Design the sliding cover over the rear of an electrophoresis tank's lower bath. It carries the supply lead's socket, so opening it breaks the 3 kV circuit. In mm: X from the centreline, Y rearward from the glass column's rear face, Z up from the rear wall's top.

- Side walls: inner faces at X ±102.5, with grooves 3 deep at Z 0–3.5, open to the rear.
- Rear wall: outer face at Y 62.6.
- Socket holder underneath: X 76–95, Y 26–69.5. The lead's plug, 10 across, enters from above at X 85.5, Y 60.25.
- Contact parts after 9.3 of travel. Until then no 12 mm finger may enter.
- Two column feet at X ±55 reach Y 50, tops at Z -13.5. Shut, the cover must stop the column lifting out, at 63 N a foot.
- A drain tap limits height to Z 12.
- Moved by hand in wet gloves; splashed with TBE buffer.
- Quantity: 200 a year.

The cover is guard, switch and lock in one, so its travel matters most. Its front edge lies 0.5 mm behind the column. When the contact parts, the gap is 0.5 + 9.3 = 9.8 mm, still too narrow for a 12 mm finger. The plug's hole is 10.5 mm, which passes the 10 mm plug but no finger.

I mill it from cast acrylic sheet: it insulates, and the socket holder can be cemented on. The panel is 204.4 mm wide, with 0.3 mm of play at each side. Tongues 3.2 mm thick run in the 3.5 mm grooves, and their corners are chamfered 2 mm to find the way in. The panel is 77.1 mm deep, so it stands out 15 mm behind the rear wall as a grip.

It is 8 mm thick. If someone lifts the column, each foot pushes up 49 mm from the groove: 63 x 49 / (77.1 x 8² / 6) = 3.8 MPa, which is low for acrylic.

The model, in CadQuery:

```python
"""Rear cover. Its tongues run in the side walls; it stands out behind the rear wall, to be gripped.

The front edge is at y = 0 here, which is Y 0.5 from the column's rear face; x and z are as in the brief.
"""

import cadquery as cq

GEL_T = 0.4
GLASS_T = 5
BASE_W = 255
CHEEK_T = 10
TANK_D = 160
WALL_T = 15
FLOOR_Z = 12
INNER_W = BASE_W - 2 * CHEEK_T
TANK_W = INNER_W - 2 * WALL_T
BED_Z = FLOOR_Z + WALL_T
COVER_T = 8
REAR_H, COVER_GAP, COVER_GRIP = 54, 0.5, 15
GROOVE_W = 3.5
GROOVE_DEPTH = 3
SLIDE_PLAY = 0.3
SLIDE_LEAD = 2
COVER_Z = BED_Z + REAR_H
TONGUE_T = GROOVE_W - SLIDE_PLAY
RIM_T = 5
BACK_T = 12
TROUGH_D = 55
GLASS_Y = 70
GEL_Y = GLASS_Y + GLASS_T
SHORT_Y = GEL_Y + GEL_T
RIM_Y = SHORT_Y + GLASS_T
BACK_Y = RIM_Y + RIM_T
REAR_Y = BACK_Y + BACK_T
LAND_W = 32
PARTITION = 5
BAY_W = 20
BAY_END = 16
HEX_H = 5
WASHER_T = 0.8
BAY_INSET = LAND_W - PARTITION - BAY_W / 2
ANODE_AT = (TANK_W / 2 - BAY_INSET, TANK_D - TROUGH_D + BAY_END, COVER_Z)
SOCKET_L = 25
SOCKET_W = 10
HOLDER_NOSE = 14
WELL_D = 10.5
RECESS = 4.5
WIRE_D = 0.3
STUD_Y = 2 * WASHER_T + WIRE_D
POCKET_L = SOCKET_L + WELL_D - SOCKET_W
POCKET_Y = HOLDER_NOSE + POCKET_L / 2
HOLDER_Y = STUD_Y + HEX_H - RECESS
BORE_Y = (SOCKET_L - SOCKET_W) / 2
WELL_Y = HOLDER_Y + POCKET_Y + BORE_Y
LOW = (True, False, False)


def slab(width, height, thickness):
    """A plain rectangular panel, its lower edge on the x axis."""
    return cq.Workplane("XY").box(width, height, thickness, centered=LOW)


COVER_W, COVER_Y = TANK_W - 2 * SLIDE_PLAY, REAR_Y + COVER_GAP
COVER_D = TANK_D + COVER_GRIP - COVER_Y
COVER_HOLE = (ANODE_AT[0], ANODE_AT[1] + WELL_Y - COVER_Y)

tongues = (
    slab(COVER_W + 2 * GROOVE_DEPTH, COVER_D, TONGUE_T)
    .edges("|Z")
    .chamfer(SLIDE_LEAD)
)

cover = (
    slab(COVER_W, COVER_D, COVER_T)
    .union(tongues)
    .faces(">Z")
    .workplane(origin=(*COVER_HOLE, COVER_T))
    .hole(WELL_D)
)

result = cover
```
